- Takes compressed air from a central M5 inlet and throws it outwards as even jets, close under the roof of a round recess.
- Datum: the recess roof, z = 0, up positive. The roof is flat from 19 to 22.5 mm diameter; outside that a cone leads down to the working face at z = -2.4, which the part must not pass.
- Above the roof: a 19 mm chamber. A 12 mm boss hangs in it, with its end at z = 2.7 and an M5 thread running up from there.
- A set screw may come down that thread to z = 9.3.
- Flow: 110 to 160 L/min at 0.5 MPa. All air must leave through the jets.
- Pressure up to 0.6 MPa, 0.75 at proof, pushes the part down out of the recess.
- Must come out with an ordinary screwdriver for cleaning.
- Quantity: 2,000 a year.

The thread in the boss is the only hold, so the part is a 22 mm disc on a hollow M5 stem, turned from 6061-T6 bar and anodised. A 1 mm wide lip seats on the roof. Twelve grooves, 0.3 mm deep with a 1 mm round bottom, cross it and give 2.4 mm² of nozzle; a plain slit of that area would be only 0.034 mm wide.

Tightened to 1.7 N m, the lip bears with about 620 N against 260 N of air at proof. The 4 mm neck with its 2.4 mm bore has 8.0 mm² of metal, so it carries 77 MPa. Cross holes there would leave about 3 mm², so the four 1.5 mm holes go through a raised 14 mm hub, which ends 0.3 mm below the boss. They open between the nozzles.

The stem ends at z = 8.8, clear of the set screw. A slot 12 × 2 × 1 mm underneath takes a 10 mm blade.

The model, in build123d:

```python
"""Silver core. Here z = 0 is the underside of the disc, up positive; the recess roof, the brief's datum, is at z = 2."""

from collections import namedtuple
from build123d import *

Thread = namedtuple("Thread", "name d pitch drill angle")
M5 = Thread("M5", 5, 0.8, 4.2, 60)  # ISO 261
BODY_H = 17
RECESS_DEPTH = 2.4
DISC_D = 22
DISC_T = 2
DISC_EDGE = 0.3
CORE_Z = RECESS_DEPTH - DISC_T  # the disc lies so far inside the working face
LIP_INSIDE_D = 20
LIP_H = 0.4
NOZZLE_COUNT = 12  # 2.4 mm2 in all, for an estimated 130 to 140 L/min at 0.5 MPa
NOZZLE_D = 1  # of the groove's round bottom
NOZZLE_DEPTH = 0.3
HUB_D = 14
NECK_ROOT = 0.4  # radius where the stem meets the hub
STEM_CHAMFER = 0.6
STEM_BORE_Z = 2  # its floor
CROSS_COUNT = 4  # air holes from the stem's bore to the chamber
CROSS_ANGLE = 45
CROSS_D = 1.5
CROSS_Z = 2.85
DRIVE_SLOT_L = 12  # for a 1.6 x 10 blade, ISO 2380
DRIVE_SLOT_W = 2
DRIVE_SLOT_DEPTH = 1
Version = namedtuple("Version", "edge inlet inlet_mouth_d mount_mouth_d pad_d pad_circle pad_angle "
                                "inlet_free pad_hole_d boss_z hub_h neck_d neck_l bore_d")
SILVER = Version(
    edge=0.3, inlet=M5, inlet_mouth_d=6.3, mount_mouth_d=4.7, pad_d=2.5, pad_circle=36.5, pad_angle=62,
    inlet_free=5.8, pad_hole_d=1.5, boss_z=5.1, hub_h=4.4, neck_d=4, neck_l=1.1, bore_d=2.4,
)
ON_BASE = (Align.CENTER, Align.CENTER, Align.MIN)


def corners(sketch, *points):
    """The sketch's vertices at these points."""
    return [sketch.vertices().sort_by_distance(point)[0] for point in points]


def core_height(version):
    """From the disc's underside to the stem's tip."""
    return round(BODY_H - version.inlet_free - CORE_Z, 3)


version = SILVER

stem_r, neck_r, thread_z = version.inlet.d / 2, version.neck_d / 2, version.hub_h + version.neck_l
height = core_height(version)
disc_edge, root, tip = (DISC_D / 2, 0), (neck_r, version.hub_h), (stem_r, height)
with BuildPart() as part:
    with BuildSketch(Plane.XZ) as section:
        Rectangle(DISC_D / 2, DISC_T, align=Align.MIN)
        Polygon((0, 0), (HUB_D / 2, 0), (HUB_D / 2, version.hub_h), root,
                (neck_r, thread_z), (stem_r, thread_z), tip, (0, height), align=None)
        chamfer(corners(section, disc_edge), DISC_EDGE)
        chamfer(corners(section, tip), STEM_CHAMFER)
        fillet(corners(section, root), NECK_ROOT)
    revolve(axis=Axis.Z)
    # Gallery between hub and lip
    with BuildSketch(Plane.XY.offset(DISC_T)):
        Circle(LIP_INSIDE_D / 2)
        Circle(HUB_D / 2, mode=Mode.SUBTRACT)
    extrude(amount=-LIP_H, mode=Mode.SUBTRACT)
    # Nozzles across the lip
    with Locations((0, 0, DISC_T - NOZZLE_DEPTH + NOZZLE_D / 2)), PolarLocations((DISC_D + LIP_INSIDE_D) / 4, NOZZLE_COUNT):
        Cylinder(NOZZLE_D / 2, DISC_D - LIP_INSIDE_D, rotation=(0, 90, 0), mode=Mode.SUBTRACT)
    # Blind bore, and cross holes that open between the nozzles
    with Locations((0, 0, STEM_BORE_Z)):
        Cylinder(version.bore_d / 2, height, align=ON_BASE, mode=Mode.SUBTRACT)
    with Locations((0, 0, CROSS_Z)), PolarLocations(version.bore_d / 3, CROSS_COUNT, CROSS_ANGLE):
        Cylinder(CROSS_D / 2, HUB_D / 2, rotation=(0, 90, 0), align=ON_BASE, mode=Mode.SUBTRACT)
    # Slot for the driver
    with BuildSketch():
        SlotOverall(DRIVE_SLOT_L, DRIVE_SLOT_W)
    extrude(amount=DRIVE_SLOT_DEPTH, mode=Mode.SUBTRACT)

result = part.part
```
